The covers under our robot's body need something to screw to. That is this part: eight per robot, eight a year.

Datum is the inner face of a 3 mm titanium side wall. Each cover is held by M4 screws from below, 15 mm in from the wall. The covers' upper faces lie against the part's underside.

Along the wall, battery foam begins 8 mm from the screw's centre. Away from the wall there is free room up to 31 mm.

The worst load comes from the battery, which rests on one cover with four screws. In a 100 g landing it pulls down with 700 N, so 175 N on each part. The covers come off between bouts, so the thread gets frequent use. The walls are welded into a box before the covers are fitted.

Each lug is a small cantilever from the wall: 22 x 12 mm, laser-cut from 4 mm titanium grade 2 so that it can be welded to the titanium wall.

At the weld, 175 N on a 15 mm lever gives 175 x 15 / (12 x 4² / 6) = 82 MPa, which is modest. The 4 mm thickness also gives the M4 thread nearly six turns, so no loose nut is needed inside a closed box.

The hole lies 15 mm from the welded end and leaves 7 mm to the free end, whose corners are rounded to 4 mm. The 12 mm width keeps the lug 2 mm clear of the foam. The thread is drilled and tapped after welding, spotted through the cover, so that weld shrinkage doesn't spoil the pattern.

The part in CadQuery (millimetres):

```python
"""Belly lug. The hole is the origin; the end at +x is welded to the wall."""

import cadquery as cq

PLATE = 4
LUG_W = 12
LUG_L = 22
LUG_HOLE = 15

result = (
    cq.Workplane("XY")
    .center(LUG_HOLE - LUG_L / 2, 0)
    .rect(LUG_L, LUG_W)
    .extrude(PLATE)
    .edges("|Z and <X")
    .fillet(4)
    .cut(cq.Workplane("XY").circle(4 / 2).extrude(PLATE))  # M4
)
```
